The debris basket of a pool robot needs a body that holds filter mesh on all four sides and joins rim, floor and a clip-in front panel; full of water and leaves it weighs about 40 N as it is lifted. In mm from the mid-plane (x), rearward from the basket's front (y) and up from its seat (z), it rises through an opening from y −3.7 to 138.6, about 221 wide in front and 205 behind; the rim sits at z 142 on 3.5 mm screws at x ±96.5, y 10 and x ±74, y 121.5. The rim's front and rear walls lean in to y 9 and 122 at z 164, and each is notched at its foot in the middle for a tongue of the body to fill: 20 wide and 4 high in front, 35 wide and 10 high behind. The floor meets it at z 10, swings on 3 mm pins at y 134.5, z 10 with lugs at x ±67 to 71, and has a springy front tab with a window 10.8 wide whose top edge is at z 29; the panel is 180 wide and 118 high, from z 18 up, with a notch 28 wide up to z 32 behind the tab, and 60,000 are built a year.

Polypropylene mesh welds only to its own kind, so the body is PP too, which also shrugs off pool water. It is one moulding with 2.5 mm walls, and four slides form the windows.

In plan it is a trapezoid, 218 mm wide in front and 164 mm behind, and it narrows upward by 0.6° a side, so that the mould lets it go. Its foot, the widest part, still clears the opening by about 3 mm a side in front, where the 7 mm corner radii leave it about 215 mm across. Side and rear walls have four panes each between 4 mm ribs, which support the mesh. The front is one large opening for the panel.

The top turns inward as a flange that stiffens the open box and carries four screw bosses, about 10 N each when the full basket is lifted. The lower edge is rebated by half its wall, 3 mm deep, so that the floor laps inside and keeps the dirt in.

Two lugs carry the floor's pins. In front, a ramped catch stands 2.2 mm proud with its flat top at z 29; the tab snaps over it and holds the floor shut. In a full basket the catch bears about 18 N, which bends the sill that runs 76 mm to each side of it. At 8 mm high the sill would sag by 9 × 76³ / (12 × 1,300 × 75) = 3.4 mm, more than the 3 mm lap, and the joint would open at the front corners. So it is 14 mm high and sags by 9 × 76³ / (12 × 1,300 × 430) = 0.6 mm.

The front opening therefore starts at z 24, and the brief's panel, which starts at z 18, doesn't fit it. I ask the panel's designer to raise its lower edge by 6 mm, which makes it 112 mm high instead of 118; its top edge, width and notch stay. This costs about 4% of the front opening.

The model, in CadQuery:

```python
"""Basket frame. x is from the mid-plane; y and z are the robot's, so the brief's zero, at the basket's front and seat, lies at y 125, z 24."""

import math
import cadquery as cq

WALL = 2.5
DRAFT = 1.0
MEDIUM = (3.5, 2.8, 3.8, 7.4)
PIN_FREE = 3.25
BAY_TOP = 190.6
LUG = 4
LUG_PLAY = 0.4
TRAY_Z = BAY_TOP + 0.4
SEAL_THICK, SEAL_GROOVE, SEAL_SQUEEZE = 5, 0.5, 1.5  # foam between the tray and the basket's mouth
BASKET_FRONT, BASKET_REAR, BASKET_WIDE, BASKET_NARROW = 125, 256, 109, 82
BASKET_SEAT, BASKET_FOOT, BASKET_TOP, BASKET_DRAFT = 24, 34, 166, 0.6
BASKET_MOUTH = ((88, 141, 6), (68, 242, 6))  # x, y: the opening in the frame's top
RIM_CREST, RIM_LIP = ((85, 134, 10), (74, 247, 14)), 3  # x, y: the white rim's walls lean in to this outline, which the lid's seal meets
RIM_NOTCHES = ((10, 4, BASKET_FRONT), (17.5, 10, BASKET_REAR))  # half width, height and wall: under the handle's pivots; tongues of the frame fill them
RIM_SCREWS = ((96.5, 135), (-96.5, 135), (74, 246.5), (-74, 246.5))
PANE_LOW = 42
FRONT_LOW = 48  # the front opening starts higher: the sill under it carries the floor's catch
PANE_HIGH = 160
PANE_HALF = 90
TONGUE_HALF = 14
TONGUE_TOP = 56
SIDE_PANE, REAR_PANE_HALF, PANE_RIB = (141, 236), 66, 4
FLOOR_HINGE, FLOOR_LUG_X, FLOOR_LUG_R = (259.5, BASKET_FOOT), 67, 3.3
LAP = 3
LAP_GAP = 0.15
BARB_TOP = 53


def tan(degrees):
    return math.tan(math.radians(degrees))


def symmetric(half):
    """The whole outline from its half on u >= 0."""
    return [*half, *((-p[0], *p[1:]) for p in half[::-1])]


def grown(points, by):
    """A convex, counterclockwise outline of corners (u, v, radius), moved outward."""
    ring = [cq.Vector(u, v) for u, v, _ in points]
    out = []
    for k, (u, v, r) in enumerate(points):
        a = (ring[k] - ring[k - 1]).normalized()
        b = (ring[(k + 1) % len(ring)] - ring[k]).normalized()
        move = by / (1 + a.dot(b))
        out.append((u + (a.y + b.y) * move, v - (a.x + b.x) * move, r + by if r else 0))
    return out


def outline(plane, points):
    """A closed outline of corners (u, v) or (u, v, radius), drawn on a workplane."""
    ring, corners = [cq.Vector(p[0], p[1]) for p in points], []
    for k, p in enumerate(ring):
        r = points[k][2] if len(points[k]) > 2 else 0
        if not r:
            corners.append((p,))
            continue
        a = (ring[k - 1] - p).normalized()
        b = (ring[(k + 1) % len(ring)] - p).normalized()
        half = math.acos(a.dot(b)) / 2
        reach = r / math.tan(half)
        middle = p + (a + b).normalized() * (r / math.sin(half) - r)
        corners.append((p + a * reach, middle, p + b * reach))
    start = corners[0][-1]
    sketch = plane.moveTo(start.x, start.y)
    for corner in corners[1:] + corners[:1]:
        sketch = sketch.lineTo(corner[0].x, corner[0].y)
        if len(corner) == 3:
            sketch = sketch.threePointArc(
                (corner[1].x, corner[1].y), (corner[2].x, corner[2].y)
            )
    return sketch.close()


def loft(*sections):
    """A ruled solid through sections, each an outline, its height and its growth."""
    wires = [
        outline(cq.Workplane("XY", origin=(0, 0, z)), grown(points, grow)).val()
        for points, z, grow in sections
    ]
    return cq.Workplane(obj=cq.Solid.makeLoft(wires, True))


def prism(points, start, end, draft, grow=0):
    """An outline extruded from start to end; it has its size at start and narrows by the draft."""
    return loft((points, start, grow), (points, end, grow - (end - start) * tan(draft)))


def block(x, y0, y1, z0, z1):
    """A box from -x to x."""
    return cq.Workplane("XY").box(2 * x, y1 - y0, z1 - z0, centered=(True, False, False)).translate((0, y0, z0))


def turned(profile):
    """A profile of (radius, height) revolved about z."""
    return cq.Workplane("XZ").polyline(profile).close().revolve()


BASKET_PLAN = symmetric([(BASKET_WIDE, BASKET_FRONT, 7), (BASKET_NARROW, BASKET_REAR, 7)])


def basket_body(inset=0):
    return prism(BASKET_PLAN, BASKET_SEAT - inset, BASKET_TOP - inset, BASKET_DRAFT, -inset)


SEAL_LOW = TRAY_Z + SEAL_GROOVE - SEAL_THICK
RIM_TOP = SEAL_LOW + SEAL_SQUEEZE


def rim_body(inset=0):
    """Stands flush on the frame and leans in to its crest."""
    flush = -(BASKET_TOP - BASKET_SEAT) * tan(BASKET_DRAFT) - inset
    return loft(
        (BASKET_PLAN, BASKET_TOP, flush),
        (BASKET_PLAN, BASKET_TOP + RIM_LIP - inset / 2, flush - 0.1),
        (symmetric(RIM_CREST), RIM_TOP, -inset),
    )


def tongue_room():
    """Opens the frame's top under its tongues."""
    return prism(BASKET_PLAN, BASKET_SEAT, BASKET_TOP, BASKET_DRAFT, -WALL)


def quartered(plane, width):
    """Four panes between cross ribs, drawn about the plane's origin."""
    height = PANE_HIGH - PANE_LOW
    return plane.rarray((width + PANE_RIB) / 2, (height + PANE_RIB) / 2, 2, 2).rect(
        (width - PANE_RIB) / 2, (height - PANE_RIB) / 2
    )


FRONT_PANE = symmetric([(TONGUE_HALF, TONGUE_TOP, 2), (TONGUE_HALF, FRONT_LOW, 2), (PANE_HALF, FRONT_LOW, 3), (PANE_HALF, PANE_HIGH, 3)])

mouth = outline(cq.Workplane("XY", origin=(0, 0, BASKET_TOP - 4)), symmetric(BASKET_MOUTH)).extrude(5)
frame = basket_body().cut(basket_body(WALL)).cut(mouth)

# tongues
for half, high, y in RIM_NOTCHES:
    notch = prism(
        [(-half, y - 10, 0), (half, y - 10, 0), (half, y + 10, 0), (-half, y + 10, 0)],
        BASKET_TOP, BASKET_TOP + high, 5,
    )
    frame = frame.union(notch.intersect(rim_body()).cut(rim_body(WALL)))
for half, _, y in RIM_NOTCHES:
    frame = frame.cut(block(half + 1, y - 20, y + 20, BASKET_TOP - 4, BASKET_TOP).intersect(tongue_room()))

# open foot, with a lap for the floor
frame = frame.cut(block(130, 100, 280, 10, BASKET_FOOT))
frame = frame.cut(prism(BASKET_PLAN, BASKET_FOOT, BASKET_FOOT + LAP + LAP_GAP, DRAFT, -WALL / 2))

# windows
pane_middle = (PANE_LOW + PANE_HIGH) / 2
side_windows = (
    quartered(cq.Workplane("YZ", origin=(-125, sum(SIDE_PANE) / 2, pane_middle)), SIDE_PANE[1] - SIDE_PANE[0])
    .extrude(250)
    .edges("|X")
    .fillet(2)
)
rear_windows = (
    quartered(cq.Workplane("XZ", origin=(0, 270, pane_middle)), 2 * REAR_PANE_HALF)
    .extrude(22)
    .edges("|Y")
    .fillet(2)
)
front_window = outline(cq.Workplane("XZ", origin=(0, 132, 0)), FRONT_PANE).extrude(22)
frame = frame.cut(side_windows).cut(rear_windows).cut(front_window)

# screw posts, each with the blind hole of a thread-forming screw, with a lead-in
post_r = (MEDIUM[3] + 0.4) / 2
post = turned([
    (0, BASKET_TOP - 1),
    (post_r, BASKET_TOP - 1),
    (post_r - 13 * tan(DRAFT), BASKET_TOP - 14),
    (0, BASKET_TOP - 14),
])
hole = MEDIUM[1] / 2 + 0.05
pilot = turned([
    (0, BASKET_TOP),
    (hole + 0.4, BASKET_TOP),
    (hole, BASKET_TOP - 0.6),
    (hole - 12 * tan(0.6), BASKET_TOP - 12),
    (0, BASKET_TOP - 12),
])
for x, y in RIM_SCREWS:
    frame = frame.union(post.translate((x, y, 0))).cut(pilot.translate((x, y, 0)))

# catch for the floor's tab
crest = BASKET_FRONT - 1.9
barb = (
    cq.Workplane("YZ", origin=(-5, 0, 0))
    .polyline([(BASKET_FRONT + 1.5, BARB_TOP - 8), (crest, BARB_TOP - 0.6), (crest, BARB_TOP), (BASKET_FRONT + 1.5, BARB_TOP)])
    .close()
    .extrude(10)
)
frame = frame.union(barb)

# hinge lugs, their faces drafted both ways from the hinge's height
(y, z), r = FLOOR_HINGE, FLOOR_LUG_R
low, high = FLOOR_LUG_X + LUG + LUG_PLAY, FLOOR_LUG_X + 2 * LUG + LUG_PLAY
reach = 150
lean = reach * tan(0.6)
wedge = (
    cq.Workplane("XZ", origin=(0, 400, 0))
    .polyline([
        (low + lean, z - reach),
        (high - lean, z - reach),
        (high, z),
        (high - lean, z + reach),
        (low + lean, z + reach),
        (low, z),
    ])
    .close()
    .extrude(800)
)
lug = outline(
    cq.Workplane("YZ", origin=(low - 1, 0, 0)),
    [(y - r, z - r, r - 0.2), (y + r, z - r, r - 0.2), (y + r, z + 4), (BASKET_REAR - 1, z + 22), (BASKET_REAR - 1, z + LAP + 0.5), (y - r - 0.6, z + 0.2), (y - r, z + 0.1)],
).extrude(high - low + 2).intersect(wedge)
pin = cq.Workplane("YZ", origin=(-95, y, z)).circle(PIN_FREE / 2).extrude(190)
frame = frame.union(lug).union(lug.mirror("YZ")).cut(pin)

result = frame
```
